A palletizing robot's turret turns on a hollow, grease-filled reducer. Ten cables and hoses rise through its middle, and a fixed tube must keep grease and cables apart.

Heights are from the floor of the recess in the base's deck.
- Base: a 76 mm H7 bore goes through the 24 mm of iron under the recess floor. Its mouth is chamfered, 79 mm across at the floor and 2.6 mm deep. The tube is held here, grease-tight.
- Reducer sleeve and gear: 90 mm bores turn round the tube up to 175 mm.
- Turret: a lip seal for an 80 mm shaft runs on the tube at about 212 mm, through ±180° at up to 120°/s.
- A rubber gland closes the top at 221 mm.
- A plastic liner, 69.4 mm outside, goes in from above. Its head, 73 mm across and 18 long, is gripped in the tube, and a 3 mm collar rests on the tube's end.
- 200 a year.

The tube carries almost no load; it needs a tight foot, a good seal track and a wide bore. It is turned from C45, and the seal track and foot are ground.

The foot is 76.09 mm for the 76 mm bore and 25 mm long, so the press fit both holds and seals it. Above it a collar, 84 mm across and 5 mm high, stops on the recess floor and sets the height. The 80 mm body suits the seal and leaves 5 mm all round inside the turning sleeve.

Without the collar, the body's own shoulder would miss the floor. Its chamfered edge would leave a flat only 78.4 mm across, inside the bore's 79 mm mouth, so the tube would sink about 0.3 mm and rest on the mouth's edge. The collar, with a 1 mm chamfer, lands on a ring 1.5 mm wide, and it still clears the 90 mm bores by 3 mm.

Overall length is 242 mm. The top stands at 217 mm, about 4.5 mm past the lip, and leaves room for the liner's 3 mm collar under the gland.

The bore is 69.85 mm, which passes the liner freely and leaves a 3.1 mm wall in the foot. The top 20 mm is opened to 73 mm to grip the liner's head, with 3.5 mm of wall left. The top edge has a 1 mm chamfer at 45°, which ends at 78 mm. That is too short and steep to save the seal's lip, which wants a slope of 15 to 30° down to about 75.5 mm; even at 30° this would take 3.9 of the 4.5 mm above the lip. So the seal goes on over a thin fitting sleeve, which is slipped over the tube's end, tapers above it to 75 mm, and is drawn off upward once the seal is home. Without it the lip may be cut.

The model, in CadQuery:

```python
"""Cable tube. z = 0 is the foot's lower end, 25 mm below the recess floor."""

import cadquery as cq

TIGHT = 0.09

TUBE_D, TUBE_SEAT, TUBE_BORE = 80, 76, 69.85
TUBE_LENGTH, TUBE_SHOULDER, LINER_SEAT, LINER_GRIP = 242, 25, 73, 18
TUBE_COLLAR = (84, 5)  # diameter and height; it lands on the recess floor, outside the bore's 79 mm mouth
EDGE, COLLAR_EDGE, LINER_EDGE = 1, 0.8, 0.63  # chamfers: general, collar's top, liner seat's step

tube_r, bore_r, liner_r = TUBE_D / 2, TUBE_BORE / 2, LINER_SEAT / 2
seat_r = (TUBE_SEAT + TIGHT) / 2
collar_r = TUBE_COLLAR[0] / 2
collar_top = TUBE_SHOULDER + TUBE_COLLAR[1]
liner_z = TUBE_LENGTH - LINER_GRIP - 2

# The top edge is no lead-in for the seal, which goes on over a tapered fitting sleeve
profile = [
    # outside, rising
    (seat_r - EDGE, 0),
    (seat_r, EDGE),
    (seat_r, TUBE_SHOULDER),
    (collar_r - EDGE, TUBE_SHOULDER),
    (collar_r, TUBE_SHOULDER + EDGE),
    (collar_r, collar_top - COLLAR_EDGE),
    (collar_r - COLLAR_EDGE, collar_top),
    (tube_r, collar_top),
    (tube_r, TUBE_LENGTH - EDGE),
    (tube_r - EDGE, TUBE_LENGTH),
    # inside, falling
    (liner_r + EDGE, TUBE_LENGTH),
    (liner_r, TUBE_LENGTH - EDGE),
    (liner_r, liner_z),
    (bore_r + LINER_EDGE, liner_z),
    (bore_r, liner_z - LINER_EDGE),
    (bore_r, EDGE),
    (bore_r + EDGE, 0),
]

result = cq.Workplane("XZ").polyline(profile).close().revolve(360, (0, 0), (0, 1))
```
